This rod joins the air piston to the poppet of a vacuum valve and strokes 14 mm, about 100 cycles a day.

Measured forward from the piston's front face, valve shut:
- Rod seal, 11.4 mm inside: 3.1 to 6.3 mm.
- PTFE-lined guide bush, 12 mm bore: 8 to 18 mm.
- Poppet's rear face, with a blind M8 thread 15.5 mm deep: 58.6 mm.

The piston is 12 mm thick and bored 9 mm, with an 8.3 mm seal inside. An M8 lock nut 9.2 mm high holds it. At full stroke there is room to 27 mm behind the piston's front face. Seals and piston go on from the rear.

Air at 7 bar on the 40 mm piston pushes with 880 N and pulls with 800 N. The poppet carries a thin welded bellows, which must not twist while the nut is tightened to 5 N m. Expect dry air, 5 to 50 °C, and 120 °C bakes. We need 2,000 a year.

The rod has to slide in a bush and a rubber seal, and take thrust both ways. I turn it from 304 bar, grind it and add 10 µm of hard chrome, because bare 304 is soft for a sliding surface.

The main land is 11.95 mm, 0.05 mm under the bush. Its shoulders are 58.6 mm apart, so the piston's push reaches the poppet through faces, not threads. An 8.95 mm journal centres the piston.

Both lands start with a 20° cone, 1.5 mm long and smaller than the seal it enters, so no edge cuts the rubber. The 8 mm thread passes the 8.3 mm seal freely.

Reliefs of 6.2 mm let the threads run out and the front shoulder seat. Tightening the nut pulls about 5 / (0.2 x 0.008) = 3,100 N, or 100 MPa over the relief's 30 mm².

The rear stud ends 24 mm behind the shoulder, 3 mm short of the limit. A 4 mm hexagon socket in it lets a key take the nut's torque, which would otherwise twist the bellows.

The part in build123d (millimetres):

```python
"""Stem. The piston's shoulder is z = 0, the poppet's is at +z."""

from math import radians, tan
from build123d import *

LEAD_IN = 1.5
LEAD_ANGLE = 20
BODY_L = 48
BODY_END = 21
FLOOR_T = 3
SEAT_H = 2
DISC_D = 82
FLANGE_T = 12.5
BONNET_T = 12
POPPET_L = 32
STEM_D = 12
STEM_PLAY = 0.05
M8 = 8
STUD_FRONT, STUD_REAR, JOURNAL_D, JOURNAL_L, RELIEF_D, RELIEF_W = 12, 24, 9, 9, 6.2, 2.5
UNDERCUT_D, UNDERCUT_W, KEY_AF, KEY_DEEP, KEY_HOLE, KEY_HOLE_DEEP = 8.5, 1.6, 4, 4, 4.1, 5.5
NIP = 0.1
GUIDE_L = 21.5
OVERTRAVEL = 1.5
LEAD_RISE = LEAD_IN * tan(radians(LEAD_ANGLE))
X_FLOOR = BODY_END - FLOOR_T
X_SEAT = X_FLOOR - SEAT_H
X_JOINT = BODY_END - BODY_L - FLANGE_T
X_BARREL = X_JOINT - BONNET_T - NIP  # NIP is the gap that lets the air cylinder clamp its front cover
X_STEM = X_SEAT - POPPET_L
X_PISTON = X_BARREL - GUIDE_L - OVERTRAVEL
STEM_L = X_STEM - X_PISTON
UP, CUT = (Align.CENTER, Align.CENTER, Align.MIN), Mode.SUBTRACT


def disc(d, z, length, mode=Mode.ADD):
    """A round step on the z axis, from z over a signed length."""
    with Locations((0, 0, z + length / 2)):
        Cylinder(d / 2, abs(length), mode=mode)


def groove(root_d, z, width):
    """A groove all round the outside, from z over a signed width."""
    with Locations((0, 0, min(z, z + width))):
        add(ring(DISC_D, root_d, abs(width)), mode=CUT)


def rims(piece, *places):
    """The circular edges at these (diameter, z)."""
    return [e for e in piece.edges().filter_by(GeomType.CIRCLE) for d, z in places
            if abs(2 * e.radius - d) < 0.01 and (e.arc_center - Vector(0, 0, z)).length < 0.01]


def seal_land(d, z, length):
    """A round step from z up, which begins with a cone for the seal that is pushed onto it."""
    with Locations((0, 0, z)):
        Cone(d / 2 - LEAD_RISE, d / 2, LEAD_IN, align=UP)
    disc(d, z + LEAD_IN, length - LEAD_IN)


def ring(outside, inside, length):
    with BuildPart() as piece:
        disc(outside, 0, length)
        disc(inside, 0, length, CUT)
    return piece.part


with BuildPart() as stem:
    seal_land(STEM_D - STEM_PLAY, 0, STEM_L)
    seal_land(JOURNAL_D - STEM_PLAY, -JOURNAL_L, JOURNAL_L)
    disc(M8, STEM_L, STUD_FRONT)  # goes into the poppet with thread locker
    disc(M8, -JOURNAL_L, JOURNAL_L - STUD_REAR)
    chamfer(rims(stem, (M8, STEM_L + STUD_FRONT), (M8, -STUD_REAR)), (M8 - RELIEF_D) / 2)
    groove(RELIEF_D, STEM_L, RELIEF_W)
    groove(RELIEF_D, -JOURNAL_L, -RELIEF_W)
    groove(UNDERCUT_D, 0, -UNDERCUT_W)
    disc(KEY_HOLE, -STUD_REAR, KEY_HOLE_DEEP, CUT)
    with BuildSketch(Plane.XY.offset(-STUD_REAR)):  # a hexagon key holds the stem against its nut, so the bellows isn't twisted
        RegularPolygon(KEY_AF / 2, 6, major_radius=False)
    extrude(amount=KEY_DEEP, mode=CUT)

result = stem.part
```
